- Sits on the 6 mm shaft of an outdoor motor, between the upper bearing and the rotor's roof, and turns with them.
- Datum: top face of the bearing, z up.
- The rotor's roof is at z = 4; this distance sets the bearing's place.
- Bearing: inner ring 8.9 across outside. The outer ring stands still and must not be touched.
- The bearing's housing is 18 across and ends level with z = 0. Water that gets into the rotor must be kept off the bearing.
- The stator's core stands still round the housing, from 18 to 42 across, and also ends level with z = 0. Its windings stand on it from 26 across outward, up to z = 2.5.
- Carries a 10 N bearing preload at up to 6,500 rpm.
- Made for 1,600 motors a year, one each.

Two jobs fit in one turned piece: a spacer and a water slinger. The spacer is 4 mm high with a 6.1 bore, loose on the shaft. It is 8.5 across, so it presses only on the bearing's inner ring. Over that annulus 10 N is well under 1 MPa, and 6061 is ample.

The slinger is a flange 20 across and 1 thick. It overhangs the 18 mm housing by 1 mm all round, so water landing on it is thrown past the edge and not into the bearing. It starts 0.5 above the housing and the core round it, close enough to roof the housing without rubbing on either, and stays 3 mm inside the windings.

Bore, flange and both diameters come from bar in one chucking, and the ring is then parted off. I leave it without a coating, so the 4 mm height stays as cut.

The part in CadQuery (millimetres):

```python
"""Distance ring. Between bell and upper bearing; its flange roofs the tower and throws water off the bearing."""

import cadquery as cq

MOTOR_H = 36
TOWER_H = 28
SHAFT_D = 6
BELL_ROOF = 4
DISTANCE_D, DISTANCE_H, SLINGER_D, SLINGER_T, SLINGER_GAP = 8.5, MOTOR_H - BELL_ROOF - TOWER_H, 20, 1, 0.5

result = (
    cq.Workplane("XY")
    .circle(DISTANCE_D / 2)
    .extrude(DISTANCE_H)
    .union(cq.Workplane("XY").workplane(offset=SLINGER_GAP).circle(SLINGER_D / 2).extrude(SLINGER_T))
    .cut(cq.Workplane("XY").circle((SHAFT_D + 0.1) / 2).extrude(DISTANCE_H))
)
```
